Each end of a motor's stator stack needs an insulator that keeps the coils off the steel and guides their wire. From the axis, the stack has a 43 mm bore and twelve 6 mm teeth between radii of 22.5 and 33.75 mm; the slots have floors at 34.45 and mouths 2.5 mm wide. Three 2 mm holes lie at radius 34.2, on teeth 120° apart. Slot liners 0.25 mm thick stand 2.5 mm out of the stack and must not slide out. A needle winds 43 turns of 0.81 mm wire on each tooth, two layers deep at the bore and five at the yoke, and each coil's start rises at radius 33.9, 3.7 mm beside the tooth's middle. A ring board rests 8 mm above the stack. Stay within a 36.8 mm radius. The winding runs at 130 °C and 200 V; 40,000 pieces a year.

Thin walls, 130 °C and hot varnish call for PPS with 40% glass, injection moulded. The mould parts at the stack face, and wall, guards and saddles taper for release.

A 2.6 mm cheek repeats the stack's slots, so the liners end 0.1 mm below its top. The outer wall overhangs their corners and keeps them in. That wall is 8 mm high and carries the board; twelve notches, 1.6 mm wide, let the coil starts pass outside the turns.

Over each tooth a saddle rises to 3.6 mm. It is 4.1 mm wide, narrower than the tooth, so the wire can turn the corner in two easier bends. Its two long top edges are rounded to 0.5 mm, because the taut wire would press its enamel on square ones. At the bore, guards 6 mm high stop the turns from slipping inwards; two layers on the saddle reach only about 5.2 mm. Three tapered pegs, 1.7 to 1.9 mm across, locate the piece in the stack's holes until varnish fixes it.

The model, in build123d:

```python
"""End insulator."""

import math
from build123d import *

SLOTS, SHEETS, SHEET_T, STACK_Z = 12, 90, 0.5, 30
STACK_L = SHEETS * SHEET_T
STACK_MID, STACK_END = STACK_Z + STACK_L / 2, STACK_Z + STACK_L
SLOT_PITCH = 360 / SLOTS
STATOR_ID = 43
TOOTH_W, SHOE_X, YOKE_X = 6, 22.5, 33.75  # x runs along a tooth
SLOT_MOUTH, SLOT_FLOOR, SLOT_R = 2.5, 34.45, 0.5  # the lined mouth is 2 wide, for a winding needle of 1.5
PEG_R, PEG_HOLE_D, PEGS = 34.2, 2, 3
LINER_T = 0.25
LINER_OUT = 2.5
CHEEK_T, CHEEK_OD = LINER_OUT + 0.1, 71.6  # end insulator
SADDLE_H, GUARD_H, WALL_H, WALL_OD, TAIL_NOTCH = CHEEK_T + 1, 6, 8, 71.2, 1.6
SADDLE_R = 0.5  # on the long top edges, where the taut wire bends
WIRE_PITCH = 0.82
COIL_CORNER_R = 1.2
LAYERS = ((0, 11), (12, 1), (0, 9), (6, 1), (0, 2))  # first and last place of each layer, from the yoke; they leave the needle a lane of 1.75
COIL_W = TOOTH_W + 2 * LINER_T
COIL_X = YOKE_X - LINER_T - 0.05
BOARD_T = 1.2
BOARD_Z = STACK_END + WALL_H
TAIL_END = BOARD_Z + BOARD_T + 0.8
FROM_TOP = (Align.CENTER, Align.CENTER, Align.MAX)


def turned(point, degrees):
    """A point of the plane, turned about the origin."""
    c, s = math.cos(math.radians(degrees)), math.sin(math.radians(degrees))
    return (point[0] * c - point[1] * s, point[0] * s + point[1] * c)


def slot_corners(mouth_x):
    """The corners of the slot that lies along x, from mouth_x on one side of its mouth round to the other."""
    half = math.radians(SLOT_PITCH / 2)
    shoe_tip = SHOE_X * math.tan(half) - SLOT_MOUTH / 2 / math.cos(half)
    floor_end = (SLOT_FLOOR - YOKE_X * math.cos(half)) / math.sin(half)
    on_tooth = ((SHOE_X, shoe_tip), (SHOE_X, TOOTH_W / 2), (YOKE_X, TOOTH_W / 2), (YOKE_X, floor_end))
    flank = [(mouth_x, -SLOT_MOUTH / 2), *[turned(p, -SLOT_PITCH / 2) for p in on_tooth]]
    return [*flank, *[(x, -y) for x, y in reversed(flank)]]


def slot_outline():
    """One slot with its mouth, which runs on into the bore."""
    with BuildSketch() as slot:
        Polygon(*slot_corners(STATOR_ID / 2 - 1), align=None)
        fillet(slot.vertices(), SLOT_R)
    return slot.sketch


WIRE_ENDS = [(STACK_MID - TAIL_END, -(COIL_W + WIRE_PITCH) / 2, -WIRE_PITCH / 2),
             (STACK_MID - TAIL_END, COIL_W / 2 + (len(LAYERS) - 0.5) * WIRE_PITCH, (LAYERS[-1][1] + 1.5) * WIRE_PITCH)]


def coil_tails(k):
    """Where the start and the end of coil k pass through the board."""
    return [turned((COIL_X - z, -y), k * SLOT_PITCH) for _, y, z in WIRE_ENDS]


slot, inner = slot_outline(), STATOR_ID / 2 + 0.1
with BuildPart() as saddle:  # it eases the wire round the tooth
    with BuildSketch(Plane.XY.offset(CHEEK_T)), Locations(((SHOE_X + YOKE_X) / 2, 0)):
        Rectangle(YOKE_X - SHOE_X + 1, COIL_W - 2 * COIL_CORNER_R)
    extrude(amount=SADDLE_H - CHEEK_T, taper=5)
    fillet(saddle.edges().group_by(Axis.Z)[-1].sort_by(SortBy.LENGTH)[-2:], SADDLE_R)
with BuildPart() as insulator:
    with BuildSketch(Plane.XY.offset(CHEEK_T)):  # the outer wall carries the board, and overhangs the liners' ends to keep them
        Circle(WALL_OD / 2)
    extrude(amount=WALL_H - CHEEK_T, taper=1)
    with BuildSketch(Plane((0, 0, WALL_H), (1, 0, 0), (0, 0, -1))):
        fillet(RegularPolygon(YOKE_X - LINER_T + 0.08, SLOTS, major_radius=False, rotation=SLOT_PITCH / 2).vertices(), 6)
    extrude(amount=WALL_H, taper=1, mode=Mode.SUBTRACT)
    with BuildSketch(Plane.XY.offset(WALL_H)), PolarLocations(0, SLOTS), Locations(coil_tails(0)[0]):
        Rectangle(6, TAIL_NOTCH)
    extrude(amount=WALL_H, dir=(0, 0, -1), taper=1, mode=Mode.SUBTRACT)
    with BuildSketch():  # the cheek on the stack's end
        Circle(CHEEK_OD / 2)
        Circle(STATOR_ID / 2, mode=Mode.SUBTRACT)
        with PolarLocations(0, SLOTS, SLOT_PITCH / 2):
            add(slot, mode=Mode.SUBTRACT)
    extrude(amount=CHEEK_T)
    with BuildSketch(Plane.XY.offset(CHEEK_T)):  # guards keep the turns out of the bore
        with PolarLocations((inner + SHOE_X - 0.05) / 2, SLOTS):
            Rectangle(SHOE_X - 0.05 - inner, TOOTH_W + 2)
    extrude(amount=GUARD_H - CHEEK_T, taper=1)
    with PolarLocations(0, SLOTS):
        add(saddle.part)
    with PolarLocations(PEG_R, PEGS):
        Cone(PEG_HOLE_D / 2 - 0.15, PEG_HOLE_D / 2 - 0.05, 2, align=FROM_TOP)

result = insulator.part
```
